Under the tunnel roof of a bait boat, this piece carries the fore ends of two hinged bait doors and stops them both shut and open; it works in fresh water, and 150 are needed a year. From the middle of the roof's opening and the roof's underside, the 3 mm hinge rods lie 60 mm to each side and 11.5 down and end 127 ahead, each loading it with 5 N; the door plates end 117 ahead and their hinge eyes 120 ahead, and the plates lie 2.5 down when shut and hang 7.5 inboard of the rods when open. Two 2.9 mm screws come down through the roof 132.5 ahead and 40 to each side, and two 3.5 mm screws pass up through the piece and the roof 134 ahead and 53 to each side, each pressing on it with up to 40 N when the boat is lifted.

Sockets, stops and screw seats point in several directions, so the piece is printed from PA12 powder, which needs no supports and no mould, and does not rust.

A bar 17 mm deep and 12.3 mm high lies flat under the roof. Its face stands 120.5 mm ahead, 0.5 mm clear of the hinge eyes. Each rod enters a 3.3 mm socket, 6.8 mm deep, which leaves 0.3 mm beyond its end; a cone at the mouth guides the rod in when both must be found at once.

A ledge 2 mm thick reaches 7 mm back under the roof and stops the shut doors after 0.5 mm. Two 6 mm square pegs reach 9 mm back below the hinges, overlap the door plates by 5.5 mm and stop them when they hang.

The screws from above bite in 2.3 mm pilots, 10 mm deep. Ears with 3.9 mm through holes take the lifting screws, whose heads press the full height of the bar against the roof.

The model, in OpenSCAD:

```openscad
// Fore bearer. x runs ahead from the middle of the roof's opening, y to port and z up; the roof's underside lies at z = 139.

$fn = 96;
eps = 0.01;

SIDES = [-1, 1];  // starboard, port

ROOF_Z = 139;  // underside of the tunnel roof
WELL_SCREW = [134, 53];
SKIRT_HOLE = 3.9;
PILOT = 2.3;
HINGE_Y = 60;
HINGE_Z = 127.5;
ROD_D = 3;
ROD_L = 254;
FLAP_T = 1.5;
FLAP_HALF = 120;
FLAP_TOP = 9;
BEARER_X = FLAP_HALF + 0.5;  // face of the bar, from the middle of the roof's opening
BEARER_SCREWS = [for (s = SIDES) [BEARER_X + 12, s * 40]];
LATCH_H = 8;
LATCH_Z = HINGE_Z + FLAP_TOP - FLAP_T - LATCH_H;
COVER_Z = LATCH_Z - 0.3;

// A box between two values on each axis.
module block(x, y, z) {
    translate([min(x), min(y), min(z)])
        cube([abs(x[1] - x[0]), abs(y[1] - y[0]), abs(z[1] - z[0])]);
}

// Upright cylinders between two heights.
module posts(points, d, z) {
    for (p = points)
        translate([p[0], p[1], min(z)])
            cylinder(d = d, h = abs(z[1] - z[0]));
}

// A rod's socket, running ahead from the face at x = 0, with its lead-in.
module socket(depth) {
    rotate([0, 90, 0]) {
        translate([0, 0, -eps])
            cylinder(d = ROD_D + 0.3, h = depth + eps);
        translate([0, 0, -eps])  // lead-in
            cylinder(r1 = ROD_D / 2 + 1.5 + eps, r2 = ROD_D / 2, h = 1.5 + eps);
    }
}

// A cross bar from its face at x, with the rods' sockets, the stops of the shut and the open flaps, and ears for the lifting screws.
module bearer(x, depth) {
    plate = HINGE_Y - FLAP_TOP + FLAP_T;
    screw = x + WELL_SCREW[0] - BEARER_X;
    difference() {
        union() {
            block([x, x + depth], [-HINGE_Y - 6, HINGE_Y + 6], [COVER_Z, ROOF_Z]);
            block([x - 7, x], [-24, 24], [HINGE_Z + FLAP_TOP + 0.5, ROOF_Z]);
            for (s = SIDES) {
                block([x, x + 9], [s * plate, s * (HINGE_Y + 6)], [HINGE_Z - 15, ROOF_Z]);
                block([x - 9, x], [s * plate, s * (plate + 6)], [HINGE_Z - 15, HINGE_Z - 9]);
                block([x, screw + 6], [s * (WELL_SCREW[1] - 7), s * (WELL_SCREW[1] + 7)], [COVER_Z, ROOF_Z]);
            }
        }
        for (s = SIDES) {
            posts([[screw, s * WELL_SCREW[1]]], SKIRT_HOLE, [COVER_Z - eps, ROOF_Z + eps]);
            translate([x, s * HINGE_Y, HINGE_Z])
                socket(ROD_L / 2 - BEARER_X + 0.3);
        }
    }
}

difference() {
    bearer(BEARER_X, 17);
    posts(BEARER_SCREWS, PILOT, [ROOF_Z - 10, ROOF_Z + eps]);
}
```
